- A carved boy stands with his left hand on his hip. This is the piece from shoulder to elbow, and it doesn't move.
- Datum: the shoulder point on the flat, upright side of his trunk.
- Elbow point: 28 mm outward and 16 mm down.
- From there the forearm runs 25 mm back inward and 24 mm down, and is 10 to 12 mm thick at the elbow.
- A 3 x 10 dowel stands square to the trunk's side at the datum. A second one joins the forearm.
- A duster may push the elbow with 5 N.
- Painted as a sleeve; indoors; 12 a year.

The arm turns by about 106 degrees at the elbow. Cut from one board, one half would have its grain running across it and would snap at the first knock. So the elbow is a joint, and this piece has its grain along the upper arm.

It is pine, carved on the router, 10 to 12 mm by 12 to 16. Both ends are slanted flats. The shoulder is cut about 30 degrees off square, to lie on the upright trunk. The elbow is cut on the bisector, so that both halves meet in nearly equal sections.

The carving starts 8 mm behind the shoulder point and runs about 10 mm past the elbow point before it is trimmed. Otherwise the slanted cuts would leave the flats incomplete.

Each end has a 3.1 mm hole, 5.5 deep. The elbow's is square to the mitre and 3 mm toward the inside of the bend. 5 N at the elbow is only 0.16 N m at the shoulder, which glue and dowel hold easily.

CAD program (CadQuery, mm):

```python
"""Boy left upper arm. The origin is the shoulder point; z runs along the arm to the elbow point, and x to the boy's front."""

import math
import cadquery as cq

PX = cq.Vector(1, 0, 0)
PY = cq.Vector(0, 1, 0)
NY = cq.Vector(0, -1, 0)


def sin(degrees):
    return math.sin(math.radians(degrees))


def cos(degrees):
    return math.cos(math.radians(degrees))


def heading(frame, way):
    """Where a direction points, in the coordinates of that frame."""
    return frame.toLocalCoords(frame.origin + way)


GLUE = 0.1  # glue line between carved faces, and round a dowel
SMALL_DOWEL = (3, 10)
AKIMBO = (14, 133), (42, 117), (17, 93)  # shoulder, elbow and hand of his left arm
AKIMBO_UPPER = [(-8, -6, 6, -8, 8, 3), (15, -6, 6, -7, 7, 3), (42, -5, 5, -6, 6, 3)]


def row_at(rows, z):
    """The section at height z, on smooth curves that pass through the rows and never overshoot them."""
    k = min(max(sum(r[0] <= z for r in rows) - 1, 0), len(rows) - 2)
    rates = [[(v - u) / (b[0] - a[0]) for u, v in zip(a, b)] for a, b in zip(rows, rows[1:])]
    slopes = [rates[0], *([2 * p * q / (p + q) if p * q > 0 else 0 for p, q in zip(a, b)] for a, b in zip(rates, rates[1:])), rates[-1]]
    h = rows[k + 1][0] - rows[k][0]
    t = (z - rows[k][0]) / h
    return [(1 + 2 * t) * (1 - t) ** 2 * a + t * (1 - t) ** 2 * h * p + t * t * (3 - 2 * t) * b + t * t * (t - 1) * h * q
            for a, b, p, q in zip(rows[k], rows[k + 1], slopes[k], slopes[k + 1])]


def carving(rows, step=3, round_by=20):
    """A smooth solid along z through rows (z, back, front, right, left, fullness); fullness 2 is an ellipse, 5 nearly square."""
    low, high = rows[0][0], rows[-1][0]
    count = max(round((high - low) / step), 1)
    turns = [360 * k / round_by - 180 for k in range(round_by)]
    sections = []
    for k in range(count + 1):
        z = low + (high - low) * k / count
        _, x0, x1, y0, y1, n = row_at(rows, z)
        points = []
        for a in turns:
            reach = 0.5 / (abs(cos(a)) ** n + abs(sin(a)) ** n) ** (1 / n)
            points.append(cq.Vector((x0 + x1) / 2 + (x1 - x0) * reach * cos(a), (y0 + y1) / 2 + (y1 - y0) * reach * sin(a), z))
        edge = cq.Edge.makeSpline(points, periodic=True, parameters=[*turns, 180])
        sections.append(cq.Wire.assembleEdges([edge]))
    return cq.Workplane(obj=cq.Solid.makeLoft(sections))


def joint_waste(at, side):
    """All that lies beyond a flat that is glued to the next piece."""
    return cq.Workplane(cq.Plane(origin=at - side * (GLUE / 2), xDir=PX, normal=side)).rect(100, 100).extrude(100)


def dowel_hole(at, along, dowel=SMALL_DOWEL):
    return (
        cq.Workplane(cq.Plane(origin=at - along * 0.5, xDir=PX, normal=along))
        .circle((dowel[0] + GLUE) / 2)
        .extrude(dowel[1] / 2 + 1)
    )


shoulder, elbow, hand = [cq.Vector(0, *at) for at in AKIMBO]
frame = cq.Plane(origin=shoulder, xDir=PX, normal=elbow - shoulder)
AKIMBO_MITRE = ((elbow - shoulder).normalized() + (hand - elbow).normalized()).normalized()
AKIMBO_DOWEL = elbow + AKIMBO_MITRE.cross(PX) * 3  # toward the inside of the elbow

shoulder_at = frame.toLocalCoords(shoulder)
elbow_at = frame.toLocalCoords(elbow)
mitre = heading(frame, AKIMBO_MITRE)

result = (
    carving(AKIMBO_UPPER)
    .cut(joint_waste(elbow_at, mitre))
    .cut(joint_waste(shoulder_at, heading(frame, NY)))
    .cut(dowel_hole(shoulder_at, heading(frame, PY)))
    .cut(dowel_hole(frame.toLocalCoords(AKIMBO_DOWEL), mitre * -1))
)
```
